- Closes the back of a laser box and carries it on a wheel balancer's flat cover.
- Datum: centre of the joint with the box; x along, y up, z into the box; mm.
- Balancer: M3 holes at x ±33, screws on 6 mm washers. The fitter must be able to turn the box 3° either way, then clamp it against a 30 N downward push.
- Box rim: 60 × 36 outside, corners R3.5; 56.4 × 32.4 inside.
- Box bosses: Ø4.4 at their ends, which lie at z 10.2, at (−24.1, −12.1) and (24.1, 9.6), for 2.2 × 9.5 tapping screws with Ø4.2 heads.
- Circuit board: 1.2 thick, level at y −2.4, rear edge at z 5.1. A notch there, 6.2 wide and 2 deep, is centred at x −19.7. Plugging in pushes the board along x with 20 N, and this part must stop it.
- A battery reaches back to z −0.4.
- 20,000 a year; indoors.

Everything this plate does can lie along one direction, so a straight-pull mould without slides makes it, in ABS.

- An ear at each end has a slot 3.5 × 8.2 mm. An M3 screw moves 2.6 mm each way in it, which turns the box about 4.5°.
- The plate is 3 mm thick at the ears. A 1 mm recess inside leaves the battery 0.6 mm clear.
- A key, 6 × 1.5 mm, reaches 1.9 mm into the board's notch. With its long side along the push, 20 N × 6.8 mm ÷ 9 mm³ gives 15 MPa at the root, which is rounded 0.5 mm. Chamfers lead it in.
- Wells take the screw heads down to the bosses, so 9.5 mm screws suffice. The 5.3 mm bore admits a driver, and the floor under the head is 1.5 mm.
- A lip 1.5 mm high centres the plate with 0.15 mm of play a side, and is left open around the wells.

The part in build123d (millimetres):

```python
"""Rear plate."""

from build123d import *

LENGTH, HEIGHT, DEPTH = 60, 36, 25
CORNER_R = 3.5
DRAFT = 1.5
PLATE_T = 3
EAR_D, EAR_BLEND = 16, 3
SLOT_PITCH, SLOT_W, SLOT_L, SLOT_R = 66, 3.5, 8.2, 1.5  # for M3 screws on small washers, ISO 7092
WALL = 1.8
RIB_DRAFT = 0.5
ROOT_R = 0.5
LIP_T, LIP_H, LIP_PLAY, RECESS = 1.1, 1.5, 0.15, 1
SCREW_INSET, SCREW_OFFSET = 5.9, 2.5  # one screw is offset, so that the plate screws on one way only
BOSS_H = 10
WELL_D, WELL_BORE, WELL_FLOOR, WELL_HOLE = 7.3, 5.3, 1.5, 2.4  # for a PH1 driver
BODY_D = DEPTH - PLATE_T
ROOM_D = BODY_D - WALL
WELL_H = ROOM_D - BOSS_H
SCREWS = [(SCREW_INSET - LENGTH / 2, SCREW_INSET - HEIGHT / 2), (LENGTH / 2 - SCREW_INSET, HEIGHT / 2 - SCREW_INSET - SCREW_OFFSET)]
BOARD_W = 15
BOARD_X = 0.8
BOARD_Y = -2.4
GUIDE_PLAY = 0.2
KEY_X, KEY_L, KEY_T, KEY_LEAD, NOTCH_DEPTH = -20.5, 6, 1.5, 0.6, 2  # from the board's middle
BOARD_Z = ROOM_D - (GUIDE_PLAY + BOARD_W) / 2

lip_l, lip_h, lip_r = LENGTH - 2 * (WALL + LIP_PLAY), HEIGHT - 2 * (WALL + LIP_PLAY), CORNER_R - WALL
with BuildPart() as plate:
    with BuildSketch() as outline:
        RectangleRounded(LENGTH, HEIGHT, CORNER_R)
        SlotCenterToCenter(LENGTH, EAR_D)
        fillet([v for v in outline.vertices() if abs(abs(v.Y) - EAR_D / 2) < 0.01], EAR_BLEND)
    extrude(amount=-PLATE_T, taper=DRAFT)
    with BuildSketch():
        with GridLocations(SLOT_PITCH, 0, 2, 1):
            RectangleRounded(SLOT_W, SLOT_L, SLOT_R)
    extrude(amount=-PLATE_T, taper=-DRAFT, mode=Mode.SUBTRACT)
    with BuildSketch() as inside:
        RectangleRounded(lip_l - 2 * LIP_T, lip_h - 2 * LIP_T, lip_r - LIP_T)
    extrude(amount=-RECESS, mode=Mode.SUBTRACT)
    fillet(plate.edges().filter_by_position(Axis.Z, -RECESS - 0.01, -RECESS + 0.01), ROOT_R)
    with BuildSketch():  # locating lip, left open at the wells
        RectangleRounded(lip_l, lip_h, lip_r)
        add(inside.sketch, mode=Mode.SUBTRACT)
        with Locations(*SCREWS):
            Rectangle(WELL_D + 2, WELL_D + 2, mode=Mode.SUBTRACT)
    extrude(amount=LIP_H)
    floor = Plane.XY.offset(-RECESS)
    with BuildSketch(floor):  # key that enters the control board's notch and takes the plug's push
        with Locations((BOARD_X + KEY_X, BOARD_Y)):
            Rectangle(KEY_L, KEY_T)
    extrude(amount=RECESS + BOARD_Z - (BOARD_W + GUIDE_PLAY) / 2 + NOTCH_DEPTH, taper=RIB_DRAFT)
    fillet(plate.edges(Select.LAST).group_by(Axis.Z)[0], ROOT_R)
    chamfer(plate.edges().group_by(Axis.Z)[-1].filter_by(Axis.Y), KEY_LEAD)
    with BuildSketch(floor):  # wells that take the screw heads down to the bosses
        with Locations(*SCREWS):
            Circle(WELL_D / 2)
    extrude(amount=RECESS + WELL_H, taper=RIB_DRAFT)
    with BuildSketch(Plane.XY.offset(-PLATE_T)):
        with Locations(*SCREWS):
            Circle(WELL_BORE / 2)
    extrude(amount=PLATE_T + WELL_H - WELL_FLOOR, taper=RIB_DRAFT, mode=Mode.SUBTRACT)
    with Locations(*[(x, y, WELL_H) for x, y in SCREWS]):
        Hole(WELL_HOLE / 2, WELL_FLOOR)

result = plate.part
```
